- 800 a year, four under each wire feeder on a welding robot.
- The feeder's case can be at welding voltage, and the tray beneath it is part of the robot. The part holds the two apart and must not conduct.
- Datum: the tray's upper face. The feeder's underside lies 18.4 mm above it.
- An M6 screw comes up through an 8.3 mm hole in the tray, where a bush insulates it, and enters a thread in the feeder.
- The feeder weighs 6 kg and rides on a moving arm. The feet stand on a rectangle of 170 × 104 mm.
- Room: 32 mm in diameter round the screw.
- Oil mist, dust and a warm shop.

This is a spacer that has to insulate, so the material comes first. Acetal doesn't conduct, takes up little water, shrugs off oil and turns cleanly from rod. A moulded foot would need a tool that 800 a year hardly pays for.

The length of 18.43 mm fills the gap, and it is also the path that a leakage current would have to creep along the outside. By way of the screw inside, there is a shorter one: about 4 mm with the longer bush that is asked for below, and only 1.15 mm without it. The diameter of 24 mm gives a broad, steady stance within the 32 mm of room. It also covers the tray's 8.3 mm hole with nearly 8 mm to spare all round, so the foot can't sink into it.

The bore is 8.3 mm, like the tray's hole, so that the sleeve of the bush can stand up inside the foot. Both ends are alike, with 0.5 mm chamfers, so it can't be fitted upside down.

The bore is that wide for the insulation at the tray. The screw is as live as the feeder. A bore of 6.6 mm would be free on the M6 screw, but the bush's sleeve would have to end level with the tray's upper face, and only (8.3 − 6) / 2 = 1.15 mm would lie between the screw and the edge of the hole. A welding source can give about 100 V with no arc, and among oil and dust that wants a path of about 2 mm. So the bush's designer is asked for a sleeve 6 mm long instead of 3 mm. The sleeve, 7.9 mm across, then stands 3 mm up inside the foot, and the path over its end is 3 + (7.9 − 6) / 2, about 4 mm. With the 3 mm sleeve the path would still be 1.15 mm, so the foot must not be fitted with that one.

CAD program (OpenSCAD, mm):

```openscad
// Feeder foot.

$fn = 96;

LEAD = 0.5;
BUSH_HOLE = 8.3;  // through the tray and the foot, for the bush's sleeve of 7.9, which must stand 3 up inside the foot
ELBOW_UP = 215;
FEEDER_PAD_TOP = ELBOW_UP + 100;
FEEDER_BOTTOM = 346;
FEEDER_PLATE_THICK = 9.53;
TRAY_THICK = 3.04;
TRAY_FLOOR = FEEDER_PAD_TOP + FEEDER_PLATE_THICK;

FOOT_DIAMETER = 24;
FOOT_HEIGHT = FEEDER_BOTTOM - TRAY_FLOOR - TRAY_THICK;

// A turned ring standing on z = 0, with a chamfer on each edge, outside and in the bore.
module chamfered_ring(outside, inside, height, lead = LEAD) {
    ro = outside / 2;
    ri = inside / 2;
    rotate_extrude()
        polygon([
            [ri + lead, 0],
            [ro - lead, 0],
            [ro, lead],
            [ro, height - lead],
            [ro - lead, height],
            [ri + lead, height],
            [ri, height - lead],
            [ri, lead]
        ]);
}

chamfered_ring(FOOT_DIAMETER, BUSH_HOLE, FOOT_HEIGHT);
```
